- Carries one wheel of a skid-steered rover and drives it from a chain sprocket.
- Datum: inboard face of the inboard bearing; outboard is positive.
- Two ball bearings, 35 mm bore and 17 mm wide, start at 0 and 87 mm.
- Sprocket from -41 to -9 mm, with a hexagonal bore 30 mm across flats. A loose spacer fills -9 to 0.
- Seal sleeve, 35 mm bore, from 104 to 128 mm.
- Wheel hub's bore from 128 to 192 mm, with the same hexagon. Wheel's middle at 172 mm, radius 274 mm.
- Sprocket and hub are each held on by a washer and an M10 screw in the axle's end.
- Loads: 400 N m of torque; 2,100 N upward at the wheel, with 1,260 N sideways at the ground.
- Bearings go on over the ends. 12 a year.

Bending stress is worst where the axle enters the hub: 2,100 N × 44 mm plus 1,260 N × 274 mm is 438 N m. On the hexagon's modulus of about 2,800 mm³ that is 156 MPa, with torsion on top. Quenched and tempered 42CrMo4 suits that, and it also suits the flats. At 400 N m they peak at roughly 110 MPa in the sprocket, over 28.5 mm of contact.

The axle is turned, its hexagons milled and its bearing seats ground to 35.01 mm. A 42 mm shoulder between the seats keeps the bearings 70 mm apart. The corners where the seats meet this shoulder, and those at the hexagons' inner ends, each have a 0.8 mm radius, because cracks could start from sharp ones as the axle turns under load. The bearings' 1.1 mm chamfers clear that, and so does the 1 mm of hexagon left free beside sprocket and hub.

The flats measure 29.94 mm, which leaves 0.06 mm of play. The hexagons' corners are turned down to 34 mm, so bearings, spacer and sleeve slide over them.

The axle runs from -40 to 190 mm. It stops 1 mm short of the sprocket's face and 2 mm short of the hub's, so each end screw, in a thread 22 mm deep, clamps the stack and not the axle.

CAD program (build123d, mm):

```python
"""Axle. From quenched and tempered bar. z runs outboard, and the brief's datum lies at z = 478. A side's whole 400 N m presses its flats with 108 MPa in the sprocket, and with 52 in the wheel's hub."""

import math
from build123d import *

THREAD = {3: 0.5, 4: 0.7, 5: 0.8, 6: 1, 8: 1.25, 10: 1.5, 12: 1.75}
SPROCKET_Y = 437
SPROCKET_L = 32
HEX, HEX_PLAY, HEX_CORNERS = 30, 0.06, 34  # both ends of an axle are hexagons
BEARING_D = 35
BEARING_W = 17
BEARING_SHOULDER = 42
BEARING_Y = (478, 565)
BEARING_GRIP = 0.01  # both seats of an ISO 15 bearing 6207, k5 and K7: with a carrier at -10 C they take 21 of the 28 to 46 microns of class C4
SLEEVE_END = 606
AXLE_ENDS = (438, 668)
ROOT_R = 0.8  # in the corners beside the shoulder and at the hexagons' inner ends, against cracks


def polar(radius, angle, about=(0, 0)):
    return about[0] + radius * math.cos(math.radians(angle)), about[1] + radius * math.sin(math.radians(angle))


def bearing_of(a, b):
    return math.degrees(math.atan2(b[1] - a[1], b[0] - a[0]))


def between(a, b, distance):
    """The point at that distance from a, toward b."""
    return polar(distance, bearing_of(a, b), a)


def at(origin, z=(0, 0, 1), x=None):
    return Location(Plane(origin, x_dir=x, z_dir=z))


def outline(*corners):
    """A closed sketch through corners (x, y), or (x, y, radius) where they are rounded."""
    with BuildSketch() as sketch:
        Polygon(*[c[:2] for c in corners], align=None)
        for x, y, radius in [c for c in corners if len(c) > 2]:
            fillet(sketch.vertices().sort_by_distance((x, y, 0))[0], radius)
    return sketch.sketch


def turn(*corners, mode=Mode.ADD):
    """Revolves a half section about z: corners (radius, z), or (radius, z, chamfer)."""
    points = []
    for before, corner, after in zip(corners[-1:] + corners, corners, corners[1:] + corners[:1]):
        points += [between(corner, before, corner[2]), between(corner, after, corner[2])] if len(corner) > 2 else [corner]
    revolve(Plane.XZ * outline(*points), Axis.Z, mode=mode)


def tapped(places, d, depth):
    """Blind tapped holes that go down from each place, drilled three pitches deeper than the thread."""
    core, drilled = round(d - THREAD[d] + 0.01, 1) / 2, depth + 3 * THREAD[d]
    hole = Solid.revolve((Plane.XZ * outline((0, 1), (0, -drilled - 0.6 * core), (core, -drilled), (core, -depth), (d / 2, -depth), (d / 2, 1))).face(), 360, Axis.Z)
    add([place * hole for place in places], mode=Mode.SUBTRACT)


def axle_hexagons():
    return [(AXLE_ENDS[0], SPROCKET_Y + SPROCKET_L + 1), (SLEEVE_END - 1, AXLE_ENDS[1])]


(inner, outer), end, seat = BEARING_Y, HEX_CORNERS / 2, (BEARING_D + BEARING_GRIP) / 2
(y0, low), (high, y1) = axle_hexagons()
with BuildPart() as part:
    turn((0, y0), (end, y0, 2.5), (end, low + 0.5), (seat, low + 2), (seat, inner + BEARING_W), (BEARING_SHOULDER / 2, inner + BEARING_W, 0.5), (BEARING_SHOULDER / 2, outer, 0.5), (seat, outer), (seat, high - 2), (end, high - 0.5), (end, y1, 2.5), (0, y1))
    fillet([e for e in part.edges().filter_by(GeomType.CIRCLE) if e.radius < BEARING_SHOULDER / 2 - 1 and inner < e.center().Z < outer + 1], ROOT_R)
    tapped([at((0, 0, y0), (0, 0, -1)), at((0, 0, y1))], 10, 22)
    # Each flat is milled with a round-cornered cutter; the 34 mm cylinder runs 0.5 mm past it, so that the radius ends clear of the cone
    flat, clear = (HEX - HEX_PLAY) / 2, BEARING_SHOULDER / 2
    for root, tip in ((low, y0), (high, y1)):
        cut = Plane.XZ * outline((flat, tip), (flat, root, ROOT_R), (clear, root), (clear, tip))
        for k in range(6):
            extrude(Rot(0, 0, 30 + 60 * k) * cut, clear, both=True, mode=Mode.SUBTRACT)

result = part.part
```
